Two stainless shafts meet inside a freezing chamber. One comes from the warm side; the other belongs to a mechanism that is taken out for service. Your part joins them, passes little heat, and lets go when the mechanism is slid away along the axis.

Datum is the plane midway between the shafts. Each shaft is 19 mm in diameter and ends in a tongue 6 mm wide across its full diameter. The tongues' tips are 4 mm from the datum plane and their shoulders 12 mm. The two tongues stand at right angles. The axes may be a few tenths of a millimetre apart.

The part passes through a gap 34 mm wide in a cover. Torque is 0.9 N·m in use and 4 N·m at worst. It turns by hand at −35 °C, and must also fit at 20 °C. 400 a year.

Tongues at right angles suit a floating disc with a crossed slot in each face. It slides on both tongues, so it takes up the offset between the axes, and it pulls apart without a screw.

I turn it from acetal and mill the slots. Acetal slides dry on steel and conducts about a fiftieth as well as stainless steel.

It is 30 mm across, 2 mm clear each side in the gap, and 23.6 mm long, which leaves 0.2 mm to each shoulder. The slots are 8 mm deep with 7.6 mm of solid disc between them, so the tongues' tips also have 0.2 mm.

The slots are 6.06 mm wide. At −35 °C acetal shrinks more than steel, and about 0.03 mm of play remains. At 4 N·m the flanks carry about 6 MPa if the load spreads evenly, little for acetal.

The part in FreeCAD (millimetres):

```python
"""Coupling."""

import FreeCAD as App
import Part
from FreeCAD import Vector

radius = 15
end = 11.8
edge = 0.4

# A turned piece along z, with its ends chamfered
body = Part.makeCylinder(radius, 2 * (end - edge), Vector(0, 0, -end + edge))
bottom = Part.makeCone(radius - edge, radius, edge, Vector(0, 0, -end))
top = Part.makeCone(radius, radius - edge, edge, Vector(0, 0, end - edge))
# The seam of the top chamfer lies on y, where the slot removes it
top = top.rotated(Vector(0, 0, 0), Vector(0, 0, 1), 90)
body = body.multiFuse([bottom, top])

# Crossed slots, one in each end
top_slot = Part.makeBox(2 * 3.03, 32, 8.2, Vector(-3.03, -16, 3.8))
bottom_slot = Part.makeBox(32, 2 * 3.03, 8.2, Vector(-16, -3.03, -12))

result = body.cut(top_slot).cut(bottom_slot).removeSplitter()
Part.show(result)
```
